- Closes the opening under a toy quadcopter's electronics and holds its foam belly up against the frame.
- Datum: x aft, y right, z up from the belly's flat underside, with which the cover finishes flush.
- Foam: a recess 86.6 x 36.6 mm with its middle at x 1 and its floor at z 0.3, to be squeezed by 0.5 mm. Inside it is a pocket 30.3 mm wide, from x -38.2 to 40.2.
- Frame: two screw bosses, 3.6 mm across, end at z 14 at (-33, 0) and (36.5, 0). They take 1.7 x 6 mm screws with 3.2 mm heads, driven from below.
- Two 3 mm lamps at (±15.5, 0) reach z -0.8. They hang from a softly mounted board, so they move a little.
- The board carries 5.4 A in the hover and needs air.
- Falls and scrapes on hard floors.
- 100,000 a year.

A flush cover that squeezes the foam 0.5 mm in a 0.3 mm recess comes out 0.8 mm thick. That suits injection-moulded polypropylene, which also takes scrapes without cracking.

The frame's bosses are far above the plate, so two hollow posts reach up to them. The screw head goes up inside a 3.6 mm bore and seats on a 1 mm floor at the top. A 6 mm screw is therefore long enough, with 5 mm in the boss, and its head is out of harm's way. The post walls are about 0.8 mm, like the plate.

A rim 2 mm high fits the foam pocket with about 0.4 mm of play and keeps the thin edge of the foam from creeping inward. The lamp holes are 4.2 mm, so the lamps can move with their board without rubbing. Five slots of 14 x 1.5 mm between them let warm air out.

The part in CadQuery (millimetres):

```python
"""Belly cover. x and y are the brief's; z = 0 lies 24.5 mm above the belly's underside, which is at BELLY_Z."""

import math
import cadquery as cq

DRAFT = 1
RIB_DRAFT = 0.6
SLIP = 0.3  # room between foam and plastic; a lamp has twice this all round
BELLY_Z = -24.5
POCKET_X, POCKET_W = (-38, 40), 31
LINING_T = 0.8
TAB_X = 36.5
BOSS_Z = -10.5
CLEAR_D = 2
COVER_SCREWS = [(-33, 0), (TAB_X, 0)]
LAMP_X = 15.5
CRAFT_LAMPS = [(-LAMP_X, 0), (LAMP_X, 0)]
COVER_X = (-42, 44)
COVER_W = 36
COVER_T = 0.8
COVER_RIM = 2
POST_D, POST_BORE, POST_FLOOR = 5.2, 3.6, 1
LAMP_D = 3


def rise(angle):
    return math.tan(math.radians(angle))


def posts(points, d, root, tip, draft=RIB_DRAFT):
    """Drafted bosses or core pins along z, d across at their tips."""
    high = abs(tip - root)
    cone = cq.Solid.makeCone(
        d / 2 + high * rise(draft), d / 2, high, cq.Vector(0, 0, root), cq.Vector(0, 0, tip - root)
    )
    return cq.Workplane("XY").pushPoints(points).eachpoint(lambda loc: cone.moved(loc))


def slab(xs, width, root, tip, corner, draft):
    """A drafted plate or pocket along z that spans xs and width at its tip."""
    length = xs[1] - xs[0]
    more = abs(tip - root) * rise(draft)
    wide = cq.Sketch().rect(length + 2 * more, width + 2 * more).vertices().fillet(corner + more).reset()
    narrow = cq.Sketch().rect(length, width).vertices().fillet(corner).reset()
    return (
        cq.Workplane("XY", origin=(sum(xs) / 2, 0, root))
        .placeSketch(wide, narrow.moved(cq.Location(cq.Vector(0, 0, tip - root))))
        .loft(ruled=True)
    )


def grown(span, more):
    return span[0] - more, span[1] + more


inside = BELLY_Z + COVER_T
rim_x, rim_w = grown(POCKET_X, -SLIP), POCKET_W - 1 - 2 * SLIP

cover = (
    slab(COVER_X, COVER_W, inside, BELLY_Z, 5, 3)
    .union(slab(rim_x, rim_w, inside, inside + COVER_RIM, 3, DRAFT))
    .cut(slab(grown(rim_x, -LINING_T - 0.1), rim_w - 2 * LINING_T - 0.2, inside + COVER_RIM + 1, inside, 2, DRAFT))
)

cover = (
    cover.union(posts(COVER_SCREWS, POST_D, inside, BOSS_Z))
    .cut(posts(COVER_SCREWS, POST_BORE, BELLY_Z - 1, BOSS_Z - POST_FLOOR))
    .cut(posts(COVER_SCREWS, CLEAR_D, BOSS_Z - 3, BOSS_Z + 1))
    .cut(posts(CRAFT_LAMPS, LAMP_D + 4 * SLIP, BELLY_Z - 1, inside + 0.5))
)

slots = (
    cq.Workplane("XY", origin=(0, 0, BELLY_Z))
    .rarray(4, 1, 5, 1)
    .slot2D(14, 1.5, 90)
    .extrude(COVER_T)
)

result = cover.cut(slots)
```
